A pipette hangs on its charging stand by two metal contacts, one on each flank of its plastic cap, and takes 5 V and about 150 mA through them. Each sits in a 1.66 mm hole through a lug of the cap. Measured from the seat plane of the outer part, the lug's inner face is 2.5 mm inward, and a 3.4 mm clearance surrounds the outer part. A lead 0.6 mm across its insulation must be joined from inside before the contact goes in. Each contact carries half the pipette's 2.4 N, slides on the stand many times a day and is wiped with 70% ethanol. At 5,000 pipettes a year, 10,000 contacts are needed.

It conducts, wears and is small, so it is a headed pin of C260 brass, which upsets easily and takes solder. Plating with gold over nickel keeps the contact resistance low after wiping and sliding.

The head is 3.2 mm across and stands 2.2 mm out, far enough to hang on. Its outer edge has a 1.1 mm radius, so it slides onto the stand without catching. The load of 1.2 N is small; handling and heading set the size.

The shank is 1.6 mm across and 2.5 mm long, and ends level with the lug's inner face. A cup 0.7 mm wide and 1 mm deep in its end takes the bared lead. The joint is therefore no thicker than the shank: the lead is soldered first and threaded through the hole, and the contact is then bonded in. The shank's end is chamfered to find the hole.

The model, in CadQuery:

```python
"""Charging contact."""

import cadquery as cq

CONTACT_D = 1.6
CONTACT_HEAD_D = 3.2
CONTACT_HEAD_H = 2.2
CONTACT_L = 2.5

r, head = CONTACT_D / 2, CONTACT_HEAD_D / 2
contact = (  # its lead is soldered in the cup and threaded through the cap before it is bonded in
    cq.Workplane("XZ")
    .moveTo(0, 1 - CONTACT_L)
    .lineTo(0.33, 1 - CONTACT_L)
    .lineTo(0.35, -CONTACT_L)
    .lineTo(r - 0.1, -CONTACT_L)
    .lineTo(r, 0.3 - CONTACT_L)
    .lineTo(r, 0)
    .lineTo(head - 0.4, 0)
    .tangentArcPoint((head, 0.4), relative=False)
    .lineTo(head, CONTACT_HEAD_H - 1.1)
    .tangentArcPoint((head - 1.1, CONTACT_HEAD_H), relative=False)
    .lineTo(0, CONTACT_HEAD_H)
    .close()
    .revolve(360, (0, 0, 0), (0, 1, 0))
)

result = contact
```
